Background: the roll drive of a robot's forearm has a spur gear pair behind its reducer. One piece must enclose the gears and hold the motor. Datum: forearm axis and the housing's rear face, in mm.

Requirements:
- Housing: rear face 300 across, with a lobe 112 across round the pinion's centre; seven M8 on a 276 circle, none near the bottom; two pins on the same circle, 20° above level: on the robot's left a round one of 6 mm, on its right a diamond pin with a 5 mm head.
- Reducer: its twelve M8 screw heads, on a 230 circle, stand 8 behind the face.
- Wheel: 160 across, 15 to 37 behind the face. Pinion: 70 across, centred 110 below the axis; this distance sets the backlash.
- Motor: 35 kg, frame 174 square, pilot 114.3, four M12 on 200. It must come out with its pinion on.
- A turning cable pipe, 60 across, runs along the axis and ends 75 behind the face; seal 60 × 80 × 8.
- The cables are clamped just behind the pipe.
- Grease inside, oil mist outside. Light, as it rides on the arm.
- 1,500 a year.

The motor's frame reaches to 23 mm from the axis and the pipe to 30, so the two would collide side by side. The motor therefore sits behind the pipe's end, with its face 133 from the joint, on a hollow neck.

A shell with a neck and a square pad suits a sand casting, in A356 aluminium at T6 for weight. The neck is 112 outside and 84 inside, so the 70 mm pinion draws out through it. The motor's weight bends it with only about 1 MPa; the wall is there to keep the mesh steady. Joint face, pilot and pin holes are machined to hold the 110 mm centre distance. One pin is round, and the other hole takes a smaller head that only clocks the cover.

The flange is 15 thick under the screws. A seat in the back wall takes the pipe's seal, and the top of the motor pad carries the cable clamp.

The model, in FreeCAD:

```python
"""Gear cover. The origin is on the elbow's axis (J3): the forearm axis (J4) runs along y at z = 250, the housing's rear face is at y = 110, and +y points to the rear."""

import math
import FreeCAD as App
import Part
from FreeCAD import Vector

X, Y, Z = Vector(1, 0, 0), Vector(0, 1, 0), Vector(0, 0, 1)  # the robot faces -y; +x is its left
FOREARM_RISE = 250  # J3 to the J4 axis
STOCK = 3  # machining allowance on castings
LEAD_IN = 1  # chamfer of seats and spigots
DRILL_POINT = 140
PITCH = {4: 0.7, 5: 0.8, 6: 1, 8: 1.25, 10: 1.5, 12: 1.75, 16: 2, 20: 2.5}
CLEAR = {4: 4.5, 5: 5.5, 6: 6.6, 8: 9, 10: 11, 12: 13.5, 16: 17.5, 20: 22}
MOTOR_PILOT, MOTOR_BOLT_CIRCLE, MOTOR_BOLT = 114.3, 200, 12
MOTOR_O_RING = 125  # bore
GROOVE_WIDTH = 4.4
GROOVE_DEPTH = 2.3
J4_PINION, J4_WHEEL = (2.5, 26), (2.5, 62)  # module, teeth; spur gears, 20 degrees
PIPE_SEAL_OUTSIDE = 80
COVER_PIN = 6
COVER_DIAMOND_HEAD = 5
CLAMP_HEIGHT, CLAMP_SPAN = 32, 34  # bought cable clamp, 20 long


def centres(a, b):
    return a[0] * (a[1] + b[1]) / 2


BARREL_BACK = 110
BACK_RING = 150
GEAR_COVER_CIRCLE = 276
GEAR_COVER_BACK = 174
J4_MOTOR_Y = 243
GEAR_COVER_ANGLES = (-40, 0, 45, 90, 135, 180, 220)
DOWEL_ANGLES = (20, 160)  # they hold the J4 gears' centre distance
J4_MOTOR_Z = FOREARM_RISE - centres(J4_PINION, J4_WHEEL)


def polar(radius, angle):
    return radius * math.cos(math.radians(angle)), radius * math.sin(math.radians(angle))


def outline(points, across=X):
    """A face through (u, v) or (u, v, corner radius), with u along across and v along z."""
    places = [across * p[0] + Z * p[1] for p in points]
    corners = []
    for i, p in enumerate(points):
        corner = places[i]
        if len(p) == 2:
            corners.append((corner, None, corner))
            continue
        radius = p[2]
        back = (places[i - 1] - corner).normalize()
        ahead = (places[(i + 1) % len(places)] - corner).normalize()
        half = back.getAngle(ahead) / 2
        reach = radius / math.tan(half)
        middle = corner + (back + ahead).normalize() * (radius / math.sin(half) - radius)
        corners.append((corner + back * reach, middle, corner + ahead * reach))
    edges = []
    for i, (start, middle, end) in enumerate(corners):
        if middle is not None:
            edges.append(Part.Arc(start, middle, end).toShape())
        edges.append(Part.LineSegment(end, corners[(i + 1) % len(corners)][0]).toShape())
    return Part.Face(Part.Wire(edges))


def oblong(u0, u1, v0, v1, radius):
    return [(u, v, radius) for u, v in ((u0, v0), (u1, v0), (u1, v1), (u0, v1))]


def turned(profile, at, way):
    """An outline in (radius, length) revolved about an axis."""
    solid = outline(profile).revolve(Vector(0, 0, 0), Z, 360)
    if solid.Volume < 0:
        solid.reverse()
    solid.Placement = App.Placement(at, App.Rotation(Z, way))
    return solid


def point(radius):
    return radius / math.tan(math.radians(DRILL_POINT / 2))


def drill(way, at, d, depth):
    r = d / 2
    return [turned([(0, 0), (r, 0), (r, -depth), (0, -depth - point(r))], p, way) for p in at]


def tap(way, at, d, depth):
    r, pitch = d / 2, PITCH[d]
    core, deep = r - pitch / 2, depth + 2 * pitch
    profile = [(0, 0), (r, 0), (r, -depth), (core, -depth), (core, -deep), (0, -deep - point(core))]
    return [turned(profile, p, way) for p in at]


def seat(way, floor, d, height, lead=False):
    """A bore, counterbore or spot face, from its floor up."""
    r = d / 2
    rim = [(r, height - LEAD_IN), (r + LEAD_IN, height)] if lead else [(r, height)]
    return turned([(0, 0), (r, 0), *rim, (0, height)], floor, way)


def groove(bore, at, way):
    inside = (bore - 1) / 2
    outside = inside + GROOVE_WIDTH
    profile = [(inside, 0), (outside, 0), (outside, GROOVE_DEPTH), (inside, GROOVE_DEPTH)]
    return turned(profile, at - way * GROOVE_DEPTH, way)


def motor_seat(at, way, pilot_depth, thread):
    """Pilot, O-ring groove and four threads for a main motor's flange."""
    screws = [at + Vector(x, 0, z) for x, z in (polar(MOTOR_BOLT_CIRCLE / 2, 45 + 90 * k) for k in range(4))]
    return [seat(way, at - way * pilot_depth, MOTOR_PILOT, pilot_depth, lead=True),
            groove(MOTOR_O_RING, at, way),
            *tap(way, screws, MOTOR_BOLT, thread)]


J4_MOTOR_AT = Vector(0, J4_MOTOR_Y, J4_MOTOR_Z)
ROLL_AXIS = Vector(0, 0, FOREARM_RISE)
GEAR_COVER_SCREWS, GEAR_COVER_DOWELS = ([ROLL_AXIS + Vector(x, BARREL_BACK, z) for x, z in (polar(GEAR_COVER_CIRCLE / 2, angle) for angle in angles)] for angles in (GEAR_COVER_ANGLES, DOWEL_ANGLES))
GEAR_COVER_GRIP = 15
PIPE_CLAMP = Vector(0, 226, FOREARM_RISE - CLAMP_HEIGHT / 2)
FRONT = Vector(0, -1, 0)
GEAR_COVER_CUTS = [
    # joint face
    seat(FRONT, ROLL_AXIS + Y * BARREL_BACK, 2 * BACK_RING + 40, STOCK),
    # motor face
    Part.makeBox(192, STOCK, 196, J4_MOTOR_AT - Vector(96, 0, 98)),
    *motor_seat(J4_MOTOR_AT, Y, 6, 34),
    # seal seat
    seat(FRONT, ROLL_AXIS + Y * (GEAR_COVER_BACK - 3), PIPE_SEAL_OUTSIDE, 9, lead=True),
    # cover screws
    *drill(FRONT, GEAR_COVER_SCREWS, CLEAR[8], GEAR_COVER_GRIP + 1),
    # dowels
    *drill(FRONT, GEAR_COVER_DOWELS[:1], COVER_PIN, GEAR_COVER_GRIP + 2),
    *drill(FRONT, GEAR_COVER_DOWELS[1:], COVER_DIAMOND_HEAD, GEAR_COVER_GRIP + 2),
    # cable clamp
    *tap(Z, [PIPE_CLAMP + X * (side * CLAMP_SPAN / 2) for side in (1, -1)], 6, 16),
    # grease inlet
    *tap(Y, [ROLL_AXIS + Vector(0, GEAR_COVER_BACK, 68)], 6, 16)]


def gear_cover_casting():
    face, rim, pinion = BARREL_BACK - STOCK, BARREL_BACK + GEAR_COVER_GRIP, Vector(0, 0, J4_MOTOR_Z)
    cover = turned([(0, face), (BACK_RING, face), (BACK_RING, rim, 3), (130, rim), (128, 138, 8), (100, 146, 10), (96, GEAR_COVER_BACK, 14), (0, GEAR_COVER_BACK)], ROLL_AXIS, Y)
    boss = turned([(0, face), (56, face), (56, 190, 20), (70, 216), (0, 216)], pinion, Y)
    cover = cover.fuse(boss).removeSplitter()

    # the seam runs on the boss's cylinder, from the joint face to the cover's back
    def on_seam(edge):
        points = edge.discretize(5)
        return (all(abs(math.hypot(p.x, p.z - J4_MOTOR_Z) - 56) < 0.02 and p.y < GEAR_COVER_BACK + 0.1 for p in points)
                and max(p.y for p in points) > face + 0.1)

    cover = cover.makeFillet(4, [e for e in cover.Edges if e.Length > 1e-6 and on_seam(e)])

    plate = outline(oblong(-89, 89, J4_MOTOR_Z - 89, PIPE_CLAMP.z, 18)).translated(Y * 214).extrude(Y * (J4_MOTOR_Y + STOCK - 214))
    cover = cover.fuse(plate).removeSplitter()
    rib = outline([(120, 88), (170, 88), (140, 126, 6), (120, 126)], Y).translated(X * -5).extrude(X * 10)
    ribs = [rib.rotated(Vector(0, 0, 0), Y, 45 * k + 22.5).translated(ROLL_AXIS) for k in range(-2, 2)]
    cover = cover.fuse(ribs).removeSplitter()

    cover = cover.cut(turned([(0, face), (123, face), (123, 123, 3), (88, 132, 4), (86, GEAR_COVER_BACK - 12, 6), (33, GEAR_COVER_BACK - 12), (33, 180), (0, 180)], ROLL_AXIS, Y))
    cover = cover.cut(turned([(0, face), (42, face), (42, 200), (54, 222), (54, 250), (0, 250)], pinion, Y))
    return cover.removeSplitter()


result = gear_cover_casting().cut(GEAR_COVER_CUTS).removeSplitter()
Part.show(result)
```
